This piece stands between a strain wave reducer and its motor, holds the motor shaft's fixed bearing, and keeps the gear's grease out of the motor. Heights count from the reducer's rear face toward the motor. The reducer is 110 mm across, with an 86 mm centring recess 2 mm deep, a 63 mm opening inside that, and twelve M4 screws on a 102 mm circle. The motor casing's face lies at 4 mm and has an 85.06 mm bore; its winding, 79.6 mm across outside and 63 mm inside, begins at 7.5 mm, and its iron at 12 mm. On the circle of the reducer's screws, midway between screws, the casing has two M2 threads opposite each other and, a quarter turn from both, a 3 mm dowel that reaches through into the reducer. The shaft is 30 mm, runs at up to 3200 rpm and has its bearing shoulder at 6.5 mm. The bearing is 30 × 42 × 7, the seal 30 × 40 × 4. The gear pushes the shaft either way with about 250 N. The shaft must run true to the reducer. Quantity: 2,400 a year, three per arm.

What matters is that shaft and gear share an axis, so the plate is turned from 6061-T6 with its three centring diameters coaxial within 0.02 mm.

A pilot 1.5 mm high enters the reducer's recess, and a spigot 7.5 mm long enters the motor casing, each with 0.005 mm of radial play. The flange between them is 4 mm thick and is clamped by the reducer's own screws.

The bearing stands 0.15 mm proud of its seat, so a retainer on four M2 threads nips its outer ring and takes the 250 N one way. A web behind the ring takes it the other way. The seal sits on the far side of that web, in a boss that reaches into the reducer's opening. An O-ring groove in the flange closes the outer path for grease.

The spigot is hollowed to 81 mm, so the winding clears it by 0.7 mm. Two countersunk M2 holes and a reamed dowel hole join plate and casing before they go into the arm.

The part in build123d (millimetres):

```python
"""Large bearing plate. Carries the fixed bearing and the shaft seal. Its pilot centres it in the reducer, and its spigot centres the casing, so that the cam runs true to the gear's axis. The reducer's rear face is at z = -33, and z points toward the motor."""

import math
from dataclasses import dataclass
from build123d import *

SEAM = 9
SPIGOT_STOP = 4
BAND_THICK = 1.5
SKIRT_WALL = 4
SPIGOT_WALL = 6.5
DOWEL = 3
TIGHT = 0.005
BOND = 0.03
LEAD_IN = 0.5
PILOT_PLAY = 0.005
WIDE_PLAY = 0.06
SLANT = 26
GEAR_BACK = -33
SEAL_WIDTH = 4
FLANGE = 4
FRONT_BEARING, BEARING_WIDTH, BEARING_SECTION, TUBE_BEARING_WIDTH = -33.5, 7, 6, 4
SEAL_BACK, SHAFT_SHOULDER = FRONT_BEARING - 2, FRONT_BEARING + BEARING_WIDTH
PILOT = 1.5
RETAINER_NIP = 0.15
RETAINER_SCREWS = 4
HEAD_UNDER = 0.25  # the casing screws' heads, under the face that the reducer is clamped to
PRELOAD_GAP = 1
CAM_RECESS = 3
CAM_WEB = 2.5
BRAKE_HEIGHT = 14
NUT = 2.5
ENCODER_GAP = 0.5
READER = 3.5
CARRIER = 3
BOARD_LIFT = 4
PILLAR = 28
CORD_GROOVE = 2
CORD_DEPTH = 1.15
PITCH = {2: 0.4, 2.5: 0.45, 3: 0.5, 4: 0.7, 6: 1, 8: 1, 10: 0.5, 17: 1}  # from M8 on, the fine threads of panel fittings and lock nuts
CLEAR = {2: 2.4, 2.5: 2.9, 3: 3.4, 4: 4.5, 6: 6.6, 8: 9}
SUNK_HEAD = {2: 4.48, 2.5: 5.6, 3: 6.72}  # ISO 10642


@dataclass(eq=False)
class Size:
    """One of the two sizes of joint. Round sizes are radii; z is the joint's axis and x its port's."""

    name: str
    belly: float  # the barrel at its widest
    rim: float  # the barrel and the port at their seams
    nose: float  # from the port's axis to the output end
    port: float  # from the joint's axis to the port's shoulder
    top: float  # the cap's face
    parting: float  # the slanted rim, on the axis
    reach: float  # half the height of the port's blend
    dish: float
    wall: float
    seam_screws: int
    gear: float  # the reducer's outer ring
    gear_bolts: float
    spline: float  # its circular spline
    spline_bolts: float
    spline_proud: float
    teeth: float  # its pitch circle
    bolt: float
    bolts: int
    cam_screw: float
    o_ring: float
    shaft: float
    shaft_bore: float
    stator: float
    rotor: float
    stack: float
    stator_front: float
    casing: float
    lead_notch: float  # width
    brake: float
    brake_bolts: float
    pillars: float
    tube: float
    tube_journal: float
    tube_bore: float
    tube_bearing: float
    clip: float  # the shaft's snap ring: thickness, width, and the depth of its groove
    clip_width: float
    clip_groove: float
    nut: float  # across its flats
    output_track: float
    motor_track: float
    board: float
    board_flat: float
    board_hole: float
    tube_socket: float  # the mouth of the socket for the bus that comes through the tube
    motor_socket: float
    pegs: tuple  # holes for the sockets' pegs: x, y, diameter
    bridges: tuple  # the middle of each half bridge: x, y, angle
    pad: tuple  # the thermal pad under it: length, width
    tie: float
    bundle: float  # of the bus
    plate_flat: float
    posts: float  # the circle of the cap's screws, and of the board's
    low_lug: float

    def __post_init__(self):
        self.skirt = self.rim - BAND_THICK
        self.spigot = self.skirt - SKIRT_WALL
        self.throat = self.spigot - SPIGOT_WALL
        self.dowel = self.spigot - SPIGOT_WALL / 2
        self.seam = -self.nose - SEAM
        self.offset = self.port - self.seam
        self.flange_back = self.seam - SPIGOT_STOP
        self.flange_rim = 3 - self.nose
        self.gear_front = 8 - self.nose
        self.spline_front = self.gear_front - self.spline_proud
        self.cam_front = self.spline_front + 1
        self.shaft_front = self.cam_front + CAM_RECESS + CAM_WEB
        self.cam_bolts = (self.shaft + self.shaft_bore) / 2
        self.bearing = self.shaft + BEARING_SECTION
        self.retainer_bolts = self.bearing + 3
        self.pilot = self.spline + 0.5
        self.seal = self.shaft + 5
        self.tail = self.shaft - 0.5
        self.seat_bore = self.casing + 0.5
        self.stator_back = self.stator_front + self.stack
        self.lead = self.stator - 1.8
        self.rear_bearing = self.stator_back + 6
        self.casing_back = self.rear_bearing + BEARING_WIDTH + PRELOAD_GAP + 2
        self.brake_back = self.casing_back + BRAKE_HEIGHT
        self.shaft_back = self.brake_back + 6
        self.tube_seat = self.shaft_back - TUBE_BEARING_WIDTH - 1.5
        self.tracks = self.shaft_back + 4
        self.tube_back = self.tracks + NUT + 0.5
        self.reader = self.motor_track + 3
        self.carrier = self.tracks + ENCODER_GAP + READER
        self.board_at = self.carrier + CARRIER + BOARD_LIFT
        self.cap_seat = self.low_lug + PILLAR
        self.port_plane = Plane((self.port, 0, 0), x_dir=(0, 1, 0), z_dir=(1, 0, 0))
        self.rim_plane = Plane.XY.offset(self.parting).rotated((0, -SLANT, 0))


LARGE = Size(
    "Large", belly=60, rim=57, nose=65, port=71, top=78, parting=42, reach=63, dish=40, wall=4, seam_screws=24,
    gear=55, gear_bolts=51, spline=42.5, spline_bolts=38.5, spline_proud=10, teeth=32, bolt=4, bolts=12, cam_screw=2.5, o_ring=45.75,  # size 25 hat unit
    shaft=15, shaft_bore=10.5, stator=42.5, rotor=30, stack=22, stator_front=-21, casing=46, lead_notch=11, brake=36, brake_bolts=32, pillars=42,
    tube=9.5, tube_journal=8.5, tube_bore=7, tube_bearing=11.5, clip=1.5, clip_width=2.3, clip_groove=0.5, nut=20, output_track=19, motor_track=27,
    board=49, board_flat=35, board_hole=10, tube_socket=33, motor_socket=31, tie=14, bundle=1.9, plate_flat=41, posts=45, low_lug=27,
    pegs=tuple((x, y, 3) for x in (30.42, -37.58) for y in (-2.35, 2.35)), bridges=((-24.5, 16, 90), (0, 23.5, 0), (16.5, 16, 90)), pad=(18, 6),
)


def chamfered(corners):
    """Corners (radius, height); one with a third number is chamfered by that much."""
    points = []
    for k, (r, z, *cut) in enumerate(corners):
        if not cut:
            points.append((r, z))
            continue
        for other in (corners[k - 1], corners[(k + 1) % len(corners)]):
            share = cut[0] / math.dist((r, z), other[:2])
            points.append((r + (other[0] - r) * share, z + (other[1] - z) * share))
    return points


def section(corners, plane=Plane.XY):
    """The half section of a round piece about the plane's z axis."""
    with BuildSketch(Plane(plane.origin, x_dir=plane.x_dir, z_dir=-plane.y_dir)) as sketch:
        with BuildLine():
            Polyline(chamfered(corners), close=True)
        make_face()
    return sketch.sketch


def ring(inner, outer, low, high):
    return [(inner, low), (outer, low), (outer, high), (inner, high)]


def bolt_circle(radius, z, count, facing=1, start=0, plane=Plane.XY):
    """Places on a circle, with z out of the face: up (1) or down (-1)."""
    return [plane.location * Rot(0, 0, start + k * 360 / count) * Pos(radius, 0, z) * Rot(0 if facing > 0 else 180, 0, 0) for k in range(count)]


@dataclass
class Holes:
    places: list
    d: float
    depth: float
    tap: float = 0
    thread: float = 0
    sink: float = 0
    reamed: bool = False


def tapped(places, size, thread):
    return Holes(places, size - PITCH[size], thread + 2 * PITCH[size], size, thread)


def drill(*patterns):
    """Cuts holes in the piece that is being built; blind ones end in the drill's point."""
    for h in patterns:
        mouth, point = (h.tap or h.d) / 2, h.d / 2 * math.tan(math.radians(31))
        side = [(0, 1), (h.sink / 2 + 1, 1), (mouth, mouth - h.sink / 2)] if h.sink else [(0, 0.1), (mouth, 0.1)]
        if h.tap:
            side += [(mouth, -h.thread), (h.d / 2, -h.thread)]
        cutter = revolve(section([*side, (h.d / 2, -h.depth), (0, -h.depth - point)]), mode=Mode.PRIVATE)
        with Locations(*h.places):
            add(cutter, mode=Mode.SUBTRACT)


def between_bolts(j, z, count, facing, start):
    return bolt_circle(j.gear_bolts, z, count, facing, start + 180 / j.bolts)


def stack_dowel_places(j, z, facing=-1):
    """One pin, fast in the motor casing, clocks housing, casing, bearing plate and reducer."""
    return between_bolts(j, z, 1, facing, 180)


def bearing_plate_outline(j):
    front, flange, floor, end = SEAL_BACK - SEAL_WIDTH, GEAR_BACK + FLANGE, SHAFT_SHOULDER - RETAINER_NIP, j.stator_front - 0.5
    boss, pilot, rim, spigot, pocket, web = j.teeth - 1, j.pilot - PILOT_PLAY, j.gear - WIDE_PLAY, j.stator + BOND - PILOT_PLAY, j.stator - 2, j.shaft + 3.5
    return [(j.seal, front, LEAD_IN), (boss, front, LEAD_IN), (boss, GEAR_BACK - PILOT), (pilot, GEAR_BACK - PILOT, 0.3), (pilot, GEAR_BACK), (rim, GEAR_BACK), (rim, flange, 0.3),
            (spigot, flange), (spigot, end, LEAD_IN), (pocket, end), (pocket, floor), (j.bearing - TIGHT, floor, LEAD_IN), (j.bearing - TIGHT, FRONT_BEARING),
            (web, FRONT_BEARING), (web, SEAL_BACK), (j.seal, SEAL_BACK)]


def gear_bolt_holes(j, z):
    return Holes(bolt_circle(j.gear_bolts, z, j.bolts, -1), CLEAR[j.bolt], FLANGE + 0.5)


def plate_flange_holes(j):
    """For the reducer's screws, the two screws that keep the motor shut, and the dowel."""
    return [gear_bolt_holes(j, GEAR_BACK), Holes(between_bolts(j, GEAR_BACK + HEAD_UNDER, 2, -1, 90), CLEAR[2], FLANGE + 0.5, sink=SUNK_HEAD[2]),
            Holes(stack_dowel_places(j, GEAR_BACK), DOWEL + 0.05, FLANGE + 1.5, reamed=True)]


def retainer_threads(j):
    return tapped(bolt_circle(j.retainer_bolts, SHAFT_SHOULDER - RETAINER_NIP, RETAINER_SCREWS), 2, 5)


L = LARGE
j = L

with BuildPart() as plate:
    revolve(section(bearing_plate_outline(j)))
    revolve(section(ring(j.o_ring - CORD_GROOVE / 2, j.o_ring + CORD_GROOVE / 2, GEAR_BACK, GEAR_BACK + CORD_DEPTH)), mode=Mode.SUBTRACT)
    drill(*plate_flange_holes(j), retainer_threads(j))

result = plate.part
```
